Foil is loaded into the lower bay of a kitchen wall dispenser through a door that drops forward 90° with a pull of 5 to 15 N, carries a sliding cutter and keeps itself shut. Measured from the hinge axis, the case's front is 11.5 mm forward, the fixed sheet rail 25 mm up and the next fixed rail 75.5 mm up; the lower case between the end walls is 364 mm wide, the walls' inner faces are 375 mm apart in front and notched there from 60.5 mm up, and they hold 3 mm pins, 6 mm catch holes 31.9 mm back and 59.8 mm up, and stop ribs whose undersides are 7 mm up. The cutter's 5.4 mm neck crosses 57 mm up and its 10.1 mm high skids run 45.9 mm up, while 0.4 mm steel covers 360 mm long lie flush on the front, each long edge held by four clinched tongues 11 mm wide and 115 mm apart, and a rubber lip taped under one of the door's ribs, 33.7 mm up, pinches the sheet on its rail; make 100,000 a year.

The hinge lies below a rail that stays on the case, so the door needs two legs that pass the 364 mm lower case, with 0.8 mm of play a side. They end 7 mm behind the axis; with the door down, that edge has turned up against the stop ribs.

One ABS moulding does it all. Two bars, joined at the cheeks, leave the guide slot between them, with lips 2.5 mm thick and a ribbed channel for the skids. The lower bar starts 28 mm above the axis, leaving 3 mm over the rail for the sheet.

On each cheek a springy finger carries a domed nose, and bends 1.4 mm to let it out of its catch hole. From root to nose it is 24.5 mm long, and 2.8 mm thick at the root: 1.0 % strain, which ABS bears repeatedly. Tabs 14 mm high stand 3 mm beyond the case for the fingers. The mould needs slides for the eyes and noses.

CAD program (FreeCAD, mm):

```python
"""Foil flap."""

import FreeCAD as App
import Part
from FreeCAD import Vector
from math import radians, tan

WIDTH, HEIGHT, DEPTH, CORNER = 380, 160, 70, 34
FRONT_WALL = 2.5
END_WALL = 2.5
DRAFT = 0.5
PLAY = 0.3
SLOPE = tan(radians(DRAFT))
END, INSIDE = WIDTH / 2, WIDTH / 2 - END_WALL
BELLY_END = 182


class FOIL:
    slot, edge, top, rail = 72, 43, 90, 40
    pivot, catch = (-58.5, 15), 75


FOIL.edges = [(FOIL.edge, 1), (FOIL.top, -1)]  # each bar's free edge, and the way to the slot
SLOT_H, MARGIN, TAB_H, TAB_OUT = 6, 2.5, 14, 3  # margin: bare plastic beside a strip
SIDE_PLAY, LEG_PLAY = 0.6, 0.8  # at each end, since two mouldings so long can differ by 0.75
FLAP_END = INSIDE - SIDE_PLAY
BAR_DEPTH, RIB_T, GUIDE_DROP, CHEEK_X, LEG_TAIL = 9, 2.5, 16.3, 183.8, -51.5  # guide: the rib that carries the slider
BACKING_H = 8
PIN_EYE = 3.2
FINGER_W, FINGER_ROOT, FINGER_TIP = 12, LEG_TAIL, -22.5  # springy catches
NOSE_Y, NOSE_R, NOSE_IN = -27, 3.5, 1.4  # a domed nose, and how deep it stands in its hole
LIP_H = 8.7
FOIL.ribs = [FOIL.slot - GUIDE_DROP - RIB_T / 2, FOIL.rail + LIP_H + RIB_T / 2, FOIL.top - BACKING_H]
SKIN_L = 360
SKIN = 0.4
TAPE = 0.1
SKIN_PLAY = 0.4
SINK = SKIN + TAPE
FOLD, FOLD_GROOVE, FOLD_BACK = 2.2, 1.2, 4  # a folded edge
TONGUES, TONGUE_PITCH, TONGUE_W = 4, 115, 11  # on each clinched edge
NOTCH = 0.8
TRACK_Y = -21
RECESS_END = SKIN_L / 2 + SKIN_PLAY


def polygon_face(points):
    """A flat face with these corners."""
    return Part.Face(Part.makePolygon(points + points[:1]))


def band(y0, y1, z0, z1, length=INSIDE):
    """A bar from the middle of the case, between two pairs of sizes in side view."""
    (y0, y1), (z0, z1) = sorted((y0, y1)), sorted((z0, z1))
    return Part.makeBox(length, y1 - y0, z1 - z0, Vector(0, y0, z0))


def web(root, tip, at, thick, way=1, length=INSIDE):
    """A wall from y = root to y = tip; draft thins it (way = 1) or thickens it (-1)."""
    half = thick / 2 - way * abs(tip - root) * SLOPE
    points = [(root, at - thick / 2), (tip, at - half), (tip, at + half), (root, at + thick / 2)]
    return polygon_face([Vector(0, y, z) for y, z in points]).extrude(Vector(length, 0, 0))


def outline(inset=0):
    """Right half of the case as a block; the underside is crowned at TRACK_Y, where the case's mould parts."""
    profile = polygon_face([
        Vector(0, 0, -TRACK_Y * SLOPE),
        Vector(0, 0, HEIGHT),
        Vector(0, -DEPTH, HEIGHT - DEPTH * SLOPE),
        Vector(0, -DEPTH, (DEPTH + TRACK_Y) * SLOPE),
        Vector(0, TRACK_Y, 0),
    ])
    if inset:
        profile = profile.makeOffset2D(-inset, 2)
    block = profile.extrude(Vector(INSIDE, 0, 0))
    return block.makeFillet(CORNER - inset, corners(block, inset - DEPTH, HEIGHT / 2, HEIGHT))


def drafted_block(y, z, width, height, depth, taper):
    """A block from y toward the wall, that narrows, or, with a negative taper, widens."""
    change = 2 * depth * tan(radians(taper))
    sections = []
    for at, w, h in [(y, width, height), (y + depth, width - change, height - change)]:
        points = [(-w / 2, -h / 2), (w / 2, -h / 2), (w / 2, h / 2), (-w / 2, h / 2), (-w / 2, -h / 2)]
        sections.append(Part.makePolygon([Vector(px, at, z + pz) for px, pz in points]))
    return Part.makeLoft(sections, True)


def tongue_room(y, z, height, depth, taper=DRAFT):
    """Room for a row of tongues, from y toward the wall: slots that narrow, or, with a negative taper, notches that widen."""
    room = drafted_block(y, z, TONGUE_W + 4 * SKIN_PLAY, height, depth, taper)
    return Part.makeCompound(
        [room.translated(Vector((i - (TONGUES - 1) / 2) * TONGUE_PITCH, 0, 0)) for i in range(TONGUES)]
    )


def fold_seat(y, z, way):
    """Right half of the groove and the slots for a skin's folded edge at y, z; the skin lies above it (way = 1) or below (-1)."""
    groove = band(y - 1, y + FOLD + PLAY, z - way * PLAY, z + way * (FOLD_GROOVE - PLAY), RECESS_END)
    return groove.fuse(tongue_room(y - 1, z, FOLD_GROOVE + 0.2, FOLD_BACK + 2))


def cheek_face(y):
    """x of a flap's outer side."""
    return FLAP_END - (DEPTH + y) * SLOPE


def cheek_back(y):
    """x of the inner side of a flap's end plate."""
    return CHEEK_X + (DEPTH + y) * SLOPE


def across(x_front, x_rear):
    """The room from a plane across the case to the flap's outer side."""
    y = -DEPTH - 1
    points = [(x_front, y), (cheek_face(y), y), (cheek_face(0), 0), (x_rear, 0)]
    return polygon_face([Vector(px, py, 0) for px, py in points]).extrude(Vector(0, 0, HEIGHT))


def corners(shape, y, z, reach):
    """Selects the lengthwise edges at y, within reach of z."""
    return [
        e for e in shape.Edges
        if abs(e.tangentAt(e.FirstParameter).x) > 0.99
        and abs(e.CenterOfMass.y - y) < 0.1
        and abs(e.CenterOfMass.z - z) < reach
    ]


back, gap = BAR_DEPTH - DEPTH, SLOT_H + 2 * SINK
reach = band(-DEPTH, LEG_TAIL, 0, FOIL.top)

# end plate with the finger of the catch
finger = band(FINGER_ROOT - 1, FINGER_TIP, FOIL.catch - FINGER_W / 2, FOIL.catch + FINGER_W / 2)
plate = outline(1).common(reach).fuse(finger).removeSplitter()
plate = plate.makeFillet(0.7, corners(plate, FINGER_ROOT, FOIL.catch, FINGER_W / 2 + 1))
plate = plate.common(across(cheek_back(-DEPTH - 1), cheek_back(0)))

# shell with the slot's lips and the ribs
bars = web(-DEPTH, back, FOIL.slot, gap + 2 * RIB_T).cut(web(-DEPTH, back + 1, FOIL.slot, gap, -1))
for z in FOIL.ribs:
    bars = bars.fuse(web(-DEPTH, back, z, RIB_T))
for z, way in FOIL.edges:
    bars = bars.fuse(band(-DEPTH, FOLD_BACK - DEPTH, z + way * 0.5, z + way * BACKING_H))
shell = outline().cut(outline(FRONT_WALL)).common(reach)
shell = shell.fuse(bars.common(outline(1))).removeSplitter().common(across(0, 0))
flap = shell.fuse(plate).removeSplitter()

# guide slot and the recess for the steel
recess = band(-DEPTH - 5, SINK - DEPTH, FOIL.edge + MARGIN, FOIL.top - MARGIN, RECESS_END)
recess = recess.fuse(web(-DEPTH, back + 1, FOIL.slot, gap, -1, RECESS_END)).removeSplitter()
recess = recess.makeFillet(0.5, corners(recess, SINK - DEPTH, FOIL.slot, gap / 2 + 1))
flap = flap.cut(recess)
for z, way in FOIL.edges:
    flap = flap.cut(fold_seat(-DEPTH, z + way * MARGIN, way))

# the tongues are clinched in these, behind the slot's lips
flap = flap.cut(tongue_room(back - NOTCH, FOIL.slot, SLOT_H + 2 * (SINK + RIB_T + PLAY), 2 * NOTCH, -DRAFT))

# the room between the foil flap's legs, which pass either side of the belly
leg_gap = drafted_block(
    -DEPTH, (FOIL.edge - 1) / 2, 2 * (BELLY_END + LEG_PLAY), FOIL.edge + 1, DEPTH + LEG_TAIL + 1, -DRAFT
)

tab = Part.makeBox(END + TAB_OUT - CHEEK_X, FRONT_WALL, TAB_H, Vector(CHEEK_X, -DEPTH, FOIL.top - TAB_H))
tab = tab.makeFillet(
    2, [e for e in tab.Edges if abs(e.tangentAt(e.FirstParameter).y) > 0.99 and e.CenterOfMass.x > END]
)
flap = flap.fuse(tab)

# eye for the hinge pin
eye = Part.makeCylinder(PIN_EYE / 2, END - CHEEK_X, Vector(CHEEK_X, *FOIL.pivot), Vector(1, 0, 0))
flap = flap.cut(eye)

# the finger's nose
tip = cheek_face(NOSE_Y) + SIDE_PLAY + NOSE_IN
nose = Part.makeSphere(NOSE_R, Vector(tip - NOSE_R, NOSE_Y, FOIL.catch), Vector(1, 0, 0), 20, 90, 360)
flap = flap.fuse(nose)

flap = flap.fuse(flap.mirror(Vector(0, 0, 0), Vector(1, 0, 0))).removeSplitter().cut(leg_gap)

# the origin is the middle of the pivot axis
result = flap.translated(Vector(0, -FOIL.pivot[0], -FOIL.pivot[1]))
Part.show(result)
```
